This part carries an arm's shoulder drive and closes one side of the robot's chest frame. The same part should serve left and right.

Datum is the shoulder axis, where it meets the drive's flat rear face. That face has a 20 mm pilot, 2 mm long, and six M4 threads on a 72 mm circle, one of them straight up. Front and rear frame plates stand 130 mm apart, inner face to inner face, evenly about the axis. Each has 5.5 mm holes at 24, 44 and 64 mm below the axis and holes for 4 mm dowels at 34 and 54 mm below. All lie on a line 4 mm inboard of the drive's face.

Worst loads are 50 N m about the shoulder axis and about 40 N m of bending from an arm held out sideways. We'll build 200 a year.

With every hole line 4 mm inboard of the drive's face, an 8 mm plate puts them in the middle of its edge. I mill it from 6061-T6.

The plate is 130 mm long and fits between the two frame plates. Each end has three M5 threads with 1.5 mm of metal on either side, and two blind dowel holes. The 50 N m reach the frame as a couple of 50 / 0.13 = 385 N at each end. The dowels take that, so the screws only clamp.

Round the shoulder axis the top is a 42 mm radius, which leaves 3.75 mm outside the 4.5 mm screw holes. A 20 mm through bore takes the pilot. The lower edge is straight, 74 mm below the axis. Front and rear halves are alike, so turning the plate round makes it the other side's.

The model, in CadQuery:

```python
"""Side plate. The left one; turned about z it is the right one.

The origin is on the floor in the robot's middle, with x out toward the drive and z up; the brief's datum is at (73, 0, 1290).
"""

import math
import cadquery as cq

SHOULDER_Z = 1290

PITCH = {5: 0.8}
CLEAR = {4: 4.5}
THREAD_DEPTH, DRILL_POINT = 2.5, 140  # blind threads, in diameters
LEAD_IN = 0.5
PRESS = 0.02
FRAME_DOWEL = (4, 16)
DOWEL_TIGHT = FRAME_DOWEL[0] - PRESS

# the shoulder module's rear
M, BOLT_D, COUNT, PILOT_D = 4, 72, 6, 20

PLATE = 8
TORSO_Y = 65
TORSO_X = 65
SIDE_BOLTS_Z = (1226, 1246, 1266)
SIDE_DOWELS_Z = (1236, 1256)
CORNER_Z = 1276
TOP_R = 42


def edge_hole(points, z):
    """A round tool (r, depth) going in from the edge at -y."""
    return (
        cq.Workplane("XY", origin=(TORSO_X + PLATE / 2, -TORSO_Y, z))
        .polyline(points)
        .close()
        .revolve(360, (0, 0), (0, 1))
    )


def tapped(m, z):
    """A blind tapped hole with its run-out and drill point."""
    depth, core = THREAD_DEPTH * m, (m - PITCH[m]) / 2
    floor = depth + 2.5 * PITCH[m]
    tip = floor + core / math.tan(math.radians(DRILL_POINT / 2))
    return edge_hole([(0, 0), (m / 2, 0), (m / 2, depth), (core, depth), (core, floor), (0, tip)], z)


def dowel_hole(d, z):
    """A blind reamed hole for one of the frame's dowels."""
    depth = FRAME_DOWEL[1] / 2 + 2
    tip = depth + d / 2 / math.tan(math.radians(DRILL_POINT / 2))
    return edge_hole([(0, 0), (d / 2, 0), (d / 2, depth), (0, tip)], z)


# where the sloping edges touch the round top
drop = SHOULDER_Z - CORNER_Z
touch = math.acos(TOP_R / math.hypot(TORSO_Y, drop)) - math.atan2(drop, TORSO_Y)
touch_y, touch_z = TOP_R * math.cos(touch), SHOULDER_Z + TOP_R * math.sin(touch)

plate = (
    cq.Workplane("YZ", origin=(TORSO_X, 0, 0))
    .moveTo(-TORSO_Y, 1216)
    .lineTo(TORSO_Y, 1216)
    .lineTo(TORSO_Y, CORNER_Z)
    .lineTo(touch_y, touch_z)
    .threePointArc((0, SHOULDER_Z + TOP_R), (-touch_y, touch_z))
    .lineTo(-TORSO_Y, CORNER_Z)
    .close()
    .extrude(PLATE)
)

# pilot bore with its lead-in, and the module's screws
plate = (
    plate.copyWorkplane(cq.Workplane("YZ", origin=(TORSO_X + PLATE, 0, SHOULDER_Z)))
    .pushPoints([(0, 0)])
    .cskHole(PILOT_D, PILOT_D + 2 * LEAD_IN, 90)
    .polarArray(BOLT_D / 2, 180 / COUNT, 360, COUNT)
    .hole(CLEAR[M])
)

# threads and dowels in both edges
for tool in [tapped(5, z) for z in SIDE_BOLTS_Z] + [dowel_hole(DOWEL_TIGHT, z) for z in SIDE_DOWELS_Z]:
    plate = plate.cut(tool).cut(tool.mirror("XZ"))

result = plate
```
